Design the gear that turns a robot's column. It sits on a reducer's 40 mm shaft, which points down, has a 12 mm wide key and ends 59 mm below its collar in an M10 thread. It meshes with a fixed internal ring: module 5, 78 teeth, 20 degrees, tips shortened to an inside diameter of 382 mm, teeth from 4 to 74 mm below the collar, axes 152.5 mm apart and adjustable by about 1.5 mm. Torque on the shaft is 183 N m continuously and 436 N m at peak, in both directions, at up to 61 rpm. The ratio to the ring should be at least 4.5. The drive is lowered with its gear through a 110 mm square opening. The mesh is greased, and backlash matters because the arm is long. Sixty a year.

A ratio of 4.5 allows 17 teeth at most, and 17 is also about the fewest that a 20 degree hob cuts without undercutting the root. That gives 78/17 = 4.59, a pitch diameter of 85 mm and a tip diameter of 95 mm, which passes the 110 mm opening with 7.5 mm on each side.

The face is 60 mm wide, and 56 mm of it meets the ring. At peak the tooth force is 436 / 0.0425 = 10.3 kN; with a form factor of 3 the root sees 10,300 × 3 / (56 × 5) = 110 MPa. C45 bears that, and its teeth can be induction hardened against wear. The roots are rounded by 2.75 mm.

The blank is turned, hobbed and broached for the key, and the bore is ground after hardening so that it runs true. Teeth are 0.2 mm thin for backlash; the adjustable centre does the rest. The gear is 1 mm longer than the shaft, so an end screw can clamp it against the collar.

CAD program (CadQuery, mm):

```python
"""Pinion. Its lower end is z = 0; its upper end, z = 60, bears on the shaft's collar."""

from math import acos, cos, hypot, pi, radians, sin, tan
import cadquery as cq

KEYWAY_DEPTH = {6: 2.8, 8: 3.3, 12: 3.3}
LEAD_IN = 0.5
MODULE = 5
PINION_TEETH = 17
BACKLASH = 0.2
PINION_FACE = 60
SLEW_BOX = dict(shaft=40, key=12)


def gear_section(teeth, root, tip, thickness):
    """Involute teeth of 20 degrees between two radii; thickness is a tooth's on the pitch circle."""
    pitch = MODULE * teeth / 2
    base = pitch * cos(radians(20))
    involute = lambda r: tan(acos(base / r)) - acos(base / r)
    half = lambda r: thickness / 2 / pitch + involute(pitch) - involute(max(r, base))
    polar = lambda r, a: (r * cos(a), r * sin(a))
    low, step = max(root, base), 2 * pi / teeth
    radii = [low + (tip - low) * f for f in (0, 0.1, 0.3, 0.6, 1)]
    section = cq.Workplane("XY").moveTo(*polar(root, -half(low)))
    for k in range(teeth):
        a = k * step
        if low > root:
            section = section.lineTo(*polar(low, a - half(low)))
        section = (
            section.spline([polar(r, a - half(r)) for r in radii[1:]], includeCurrent=True)
            .threePointArc(polar(tip, a), polar(tip, a + half(tip)))
            .spline([polar(r, a + half(r)) for r in radii[-2::-1]], includeCurrent=True)
        )
        if low > root:
            section = section.lineTo(*polar(root, a + half(low)))
        section = section.threePointArc(polar(root, a + step / 2), polar(root, a + step - half(low)))
    return section.close()


def keyway(bore, width, z0, z1):
    """A hub's keyway toward +x, DIN 6885."""
    depth = bore / 2 + KEYWAY_DEPTH[width]
    return (
        cq.Workplane("XY", origin=(depth / 2, 0, z0))
        .rect(depth, width)
        .extrude(z1 - z0)
    )


pitch = MODULE * PINION_TEETH / 2
root = pitch - 1.25 * MODULE
result = (
    gear_section(PINION_TEETH, root, pitch + MODULE, pi * MODULE / 2 - BACKLASH)
    .extrude(PINION_FACE)
    .edges("|Z")
    .filter(lambda e: hypot(e.Center().x, e.Center().y) < root + 0.01)
    .fillet(0.55 * MODULE)
    .faces(">Z")
    .workplane(origin=(0, 0, 0))
    .hole(SLEW_BOX["shaft"])
    .edges("%CIRCLE")
    .filter(lambda e: abs(e.radius() - SLEW_BOX["shaft"] / 2) < 0.01)
    .chamfer(LEAD_IN)
    .cut(keyway(SLEW_BOX["shaft"], SLEW_BOX["key"], 0, PINION_FACE))
)
```
